Hands must stay out of the lift of a robot whose deck rises 50 mm. A fixed eight-sided tower surrounds the lift, but a gap opens between its top edge and the deck. Design one half of a skirt that hangs from the deck and closes this gap; two equal halves make the ring.

From the lift's centre, the tower's inner faces are at ±208.5 across and ±338.5 lengthwise. Its corner faces, at 45 degrees, are 348 out. Its top edge is 25.5 mm below the deck frame's underside when lowered. The frame has M4 threads at 189 across, at 0 and ±220 lengthwise. Along the tower's walls, the first obstacle is 109 mm below the lowered frame.

The skirt must not touch the tower in use. It carries only its own weight and a push by hand. It is visible and white. 100 halves a year.

With the deck up, the gap is 25.5 + 50 = 75.5 mm. A skirt 80 mm high still overlaps the tower by 4.5 mm there, and lowered it stays 29 mm above the first obstacle.

Its outside follows the tower's at an even distance: ±205 and ±335, with the corner faces set in to match. That leaves 3.5 mm all round, enough to slide free of the tower.

Each half is one long side, one end, a whole corner and two half corners, all from a single strip of 1.5 mm 5052, laser-cut and bent. The seams fall in the middle of flat corner faces, where a weld is easy to grind flush before the white powder coat. A lip 500 mm long turns in along the side to 180 mm from the centre and carries the three screw holes. Reliefs at its ends let it bend apart from the corners.

The part in build123d (millimetres):

```python
"""Guard half. Hangs from the deck into the tower, and keeps hands out of the lift over the whole stroke.

Drawn upside down: the origin is on the lift's centre, level with the deck frame's underside, and z runs down from there.
"""

import math
from build123d import *

CLEAR = {3: 3.4, 4: 4.5, 5: 5.5, 6: 6.6, 8: 9, 10: 11}  # clearance holes, ISO 273
TOWER, TOWER_CUT, TOWER_T = (210, 340), 55, 1.5
GUARD_INSET, GUARD_H, GUARD_HOLES = 5, 80, [(189, y) for y in (-220, 0, 220)]  # slides in the tower
CUT = Mode.SUBTRACT


def block(xs, ys, zs, mode=Mode.ADD):
    with Locations((sum(xs) / 2, sum(ys) / 2, sum(zs) / 2)):
        Box(abs(xs[1] - xs[0]), abs(ys[1] - ys[0]), abs(zs[1] - zs[0]), mode=mode)


def barrel(d, z0, z1, points=((0, 0),), plane=Plane.XY, mode=Mode.ADD):
    """Cylinders square to a plane, from z0 to z1 above it."""
    with Locations(*[plane.location * Pos(x, y, (z0 + z1) / 2) for x, y in points]):
        Cylinder(d / 2, abs(z1 - z0), mode=mode)


def bore(d, z0, z1, points=((0, 0),), plane=Plane.XY):
    barrel(d, z0, z1, points, plane, CUT)


def folded(plane, t, *line, r=None):
    """The section of a sheet along its middle line, bent to an inside radius of r, or else of t."""
    points = [Vector(p) for p in line]
    ways = [(b - a).normalized() for a, b in zip(points, points[1:])]
    turns = list(zip(ways[:1] + ways, ways + ways[-1:]))
    shifts = [Vector(-a.Y - b.Y, a.X + b.X) * (t / 2 / (1 + a.dot(b))) for a, b in turns]
    with BuildSketch(plane) as section:
        with BuildLine():
            Polyline([p + s for p, s in zip(points, shifts)] + [p - s for p, s in zip(points, shifts)][::-1], close=True)
        make_face()
        for p, s, (a, b) in list(zip(points, shifts, turns))[1:-1]:
            inward = s if a.cross(b).Z > 0 else -s
            fillet(section.vertices().sort_by_distance(p + inward)[0], r or t)
            fillet(section.vertices().sort_by_distance(p - inward)[0], (r or t) + t)
    return section.sketch


inset = GUARD_INSET
high = GUARD_H
lip = GUARD_HOLES[0][0] - 9
holes = GUARD_HOLES
hole = CLEAR[4]

x, y, t = TOWER[0] - inset - TOWER_T / 2, TOWER[1] - inset - TOWER_T / 2, TOWER_T
cut, flange = TOWER_CUT - inset * (2 - math.sqrt(2)), 250
line = [(x - cut / 2, -y + cut / 2), (x, -y + cut), (x, y - cut), (x - cut, y), (-x + cut, y), (-x + cut / 2, y - cut / 2)]
with BuildPart() as half:
    extrude(folded(Plane.XY, t, *line), high, dir=(0, 0, 1))
    block((x - t, x + t), (-flange - t, flange + t), (0, 3 * t), CUT)  # bend reliefs
    extrude(folded(Plane.XZ, t, (x, 10), (x, t / 2), (lip, t / 2)), flange, both=True)
    bore(hole, 0, t, holes)

result = half.part
```
